Design the piece that both stiffens a vacuum chamber near its door end and holds the chamber in its cabinet. One goes on each of the four walls, 2,400 a year in all, and the four join at the corners into a closed frame.

The chamber is a square 304 tube, 234.6 mm outside, 228.6 inside. Full vacuum loads each piece with 5.9 N per mm of length. The cabinet's front sheet stands 12 mm ahead of your piece's rear face. It has two screw slots per wall, 128 mm out from the chamber's axis and 71 mm either side of the wall's middle, for M4 screws into 12 mm self-clinching standoffs. Those standoffs sit in your piece and need 7.1 mm holes.

The screws locate the chamber, so hole position after welding matters. Expect up to 260 °C, as the chamber's heat spreaders end 7 mm behind your piece.

This is a flat bar on edge, laser cut from 3 mm 304 so that it welds to the chamber and grows with it. It is 20 high and 254.6 long. One end stops at the corner and the other runs 20 past it, over the end of the next bar, so four equal pieces make the frame.

At the corner the moment is 5.9 x 228.6²/12 = 26 N m. The bar alone, at 3 x 20²/6 = 200 mm³, sees about 130 MPa, near 304's yield at 260 °C; the welded wall, as its flange, about halves that.

The two 7.1 mm holes lie 10.7 above the wall, near mid-height. At 71 mm from the middle they are also close to the point, 66 mm out, where the bending changes sign, so they hardly weaken the bar. Welding would pull holes cut beforehand out of place. They are therefore drilled afterwards, from a jig on the chamber's mouth.

The model, in build123d:

```python
"""Front rib. y = 0 lies on the wall's outside, 117.3 from the chamber's axis; x = 0 is the wall's middle and z = 0 the rear face.
Its holes are drilled after welding, from a jig on the chamber's mouth."""

from build123d import *

Z = Vector(0, 0, 1)
SIDES = (-1, 1)
STANDOFF_HOLE = {3: 4.2, 4: 7.1}
OPENING = 228.6
WALL = 3
HALF_OUT = OPENING / 2 + WALL
FRONT_RIB_H = 20
MOUNT_OUT, MOUNT_ALONG = 128, 71
FRONT_RIB_HOLES = [(s * MOUNT_ALONG, MOUNT_OUT - HALF_OUT) for s in SIDES]


def seat(point, way=Z, across=None):
    """A place whose z axis points along way and whose x axis lies along across."""
    return Plane(origin=point, x_dir=across, z_dir=way).location


def slab(xs, ys, zs, mode=Mode.ADD):
    with Locations((min(xs), min(ys), min(zs))):
        Box(*(abs(b - a) for a, b in (xs, ys, zs)), align=Align.MIN, mode=mode)


def holes(points, way, d, depth=5):
    with Locations(*[seat(p, way) for p in points]):
        Hole(d / 2, depth)


with BuildPart() as rib:
    slab((-HALF_OUT, HALF_OUT + FRONT_RIB_H), (0, FRONT_RIB_H), (0, WALL))
    holes(FRONT_RIB_HOLES, Z, STANDOFF_HOLE[4])

result = rib.part
```
